A nitrile rubber wiper seal closes each end of a carriage and doubles as its buffer. It needs a stiff core, onto which the rubber is moulded. x = 0 is the seal's inner face; heights are from the rail's underside.

The rubber is 4 mm thick. Its outline is 44 mm wide from 11.5 to 30 mm high, and 38 mm wide up to 40.5 mm. A 15 mm screw shaft passes at 25 mm height, where the rubber's body has a 16.4 mm bore. Two M3 button head screws, heads 5.7 mm across and 1.65 mm high, sit at ±15 mm, 26 mm high. They clamp the core against 5 mm steel sleeves that end at x = 0. Round the sleeves, a 7.2 mm thick block of oil-filled LDPE with the rubber's outline backs the core, also up to x = 0. The heads must stay below the rubber's outer face when it is squeezed.

In an overrun the seal takes 2,730 N against a flat housing. Oil, grease and dust. 6,000 a year.

Rubber under a screw head creeps and the screw goes loose. The core therefore lies at the seal's inner face, and head, core and sleeve meet steel to steel. At 1 mm thick it leaves 3 mm of rubber in front. The heads end at x = 2.65, which is 1.35 mm below the buffer's face.

The core stops 1.2 mm inside the rubber's outline and 1.2 mm outside its bore, so its own hole is 18.8 mm in diameter. Rubber then covers every edge that faces rail or screw, and the core can't touch them. The screw holes are 3.4 mm.

Mild steel DC01 is cheap and blanks cleanly. Since rubber covers its outer edge and its bore, it needs no stainless grade, only a phosphate coat, and over it a bonding agent for the rubber. A compound die pierces and blanks it in one stroke, with 0.5 mm corner radii.

The model, in CadQuery:

```python
"""Seal plate. Steel core of the end seal"""

import cadquery as cq

CLEARANCE_D = {2.5: 2.9, 3: 3.4, 4: 4.5, 5: 5.5}
EDGE = 0.5
AXIS_Z = 25
SLIDER_W = 44
SLIDER_Z0 = 11.5
SLIDER_CHAMFER = 0.5
STACK_TOP_Z, STACK_TOP_W, STACK_STEP_Z, STACK_CHAMFER = 40.5, 38, 30, 1.2
STACK_BORE_D = 16.4
STACK_SCREW_Y = 15
STACK_SCREW_Z = 26
STACK_M = 3
PLATE_WAIST_Z = 26
SHEET_R = 0.5
SEAL_PLATE_T = 1
SEAL_RIM = 1.2
SIDES = (1, -1)
STACK_SCREWS = [(s * STACK_SCREW_Y, STACK_SCREW_Z) for s in SIDES]


def symmetric(half):
    """A whole outline from its right half, listed from the bottom up."""
    return [*half, *((-y, z) for y, z in reversed(half))]


def stack_corners(waist=0, heel=SLIDER_CHAMFER):
    """The rubber's outline; waist, not used here, narrows its lower part, and heel cuts its lower corners."""
    flank, neck = SLIDER_W / 2, STACK_TOP_W / 2
    step_in = [(flank - waist, PLATE_WAIST_Z - waist), (flank, PLATE_WAIST_Z)] if waist else []
    return symmetric([
        (flank - waist - heel, SLIDER_Z0), (flank - waist, SLIDER_Z0 + heel), *step_in,
        (flank, STACK_STEP_Z - STACK_CHAMFER), (flank - STACK_CHAMFER, STACK_STEP_Z), (neck + EDGE, STACK_STEP_Z), (neck, STACK_STEP_Z + EDGE),
        (neck, STACK_TOP_Z - STACK_CHAMFER), (neck - STACK_CHAMFER, STACK_TOP_Z)])


plate = (
    cq.Workplane("YZ")
    .polyline(stack_corners(heel=2 * SEAL_RIM))
    .close()
    .offset2D(-SEAL_RIM, "intersection")
    .extrude(SEAL_PLATE_T)
    .edges("|X")
    .fillet(SHEET_R)
    .pushPoints([(0, AXIS_Z)])
    .circle(STACK_BORE_D / 2 + SEAL_RIM)
    .cutBlind(SEAL_PLATE_T)
    .pushPoints(STACK_SCREWS)
    .circle(CLEARANCE_D[STACK_M] / 2)
    .cutBlind(SEAL_PLATE_T)
)

result = plate
```
